- Holds down the battery of a transport robot that travels by van between hires.
- Battery: 28 kg, 200 long and 250 wide, standing between two upright steel walls. Its top is 7 below theirs.
- Walls: each 10 thick, inner faces 260 apart. Each has an M5 thread in the middle of its top edge, in line with the battery's middle.
- The lift's roller chain runs along the outside of the left wall, from 2.7 to 14.5 above its top edge. The chain's pins end 3.5 from the wall's outer face.
- A foam pad, 36 × 220 and 10 thick, is glued underneath and presses on the battery.
- The battery's terminals stand 64 in front of and behind its middle, with caps 18 across. They must stay clear and reachable.
- Above the walls 58 are free.
- Shock: 2 g upwards.
- It comes off whenever the battery is changed.
- 120 a year.

Two g on 28 kg is 550 N, which the bar must take across the 270 mm between its screws. With the push spread over the 220 mm pad, the bending moment is 550 N × 40 mm = 22 N·m. A flat bar of 40 × 6 mm has 240 mm³ of section modulus, so the stress is 92 MPa, well within stainless 304.

The bar lies on the walls' top edges, 7 mm above the battery, and squeezes the 10 mm pad by 3. That holds the battery without rattling and takes up differences in its height.

A width of 40 carries the pad with 2 mm to spare on each side and leaves 35 mm to the terminal caps. At 284 long it covers both walls with 2 mm over, which leaves 1.5 mm to the chain's pins; the play in the screw holes takes at most 0.25 mm of that. Two 5.5 mm holes take the screws, so the bar comes off by undoing just two. The blank is laser-cut and tumbled, as bare hands work next to it.

The model, in build123d:

```python
"""Battery bar."""

from build123d import *

SIDES = (1, -1)
CLEAR = {3: 3.4, 4: 4.5, 5: 5.5, 6: 6.6, 8: 9, 10: 11, 12: 12.5}  # clearance holes
SPINE_Y = 130
SPINE_T = 10
BAR_T = 6


def holes(d, places, reach=30):
    """Holes that run reach to both sides of their places."""
    with Locations(*places):
        Cylinder(d / 2, 2 * reach, mode=Mode.SUBTRACT)


def block(length, width, z0, z1, r=0, centre=(0, 0), mode=Mode.ADD):
    with BuildSketch(Plane.XY.offset(z0)) as plan:
        with Locations(centre):
            RectangleRounded(length, width, r) if r else Rectangle(length, width)
    extrude(plan.sketch, amount=z1 - z0, mode=mode)


with BuildPart() as bar:
    block(40, 2 * (SPINE_Y + SPINE_T + 2), 0, BAR_T, 5)
    holes(CLEAR[5], [(0, s * (SPINE_Y + SPINE_T / 2)) for s in SIDES])

result = bar.part
```
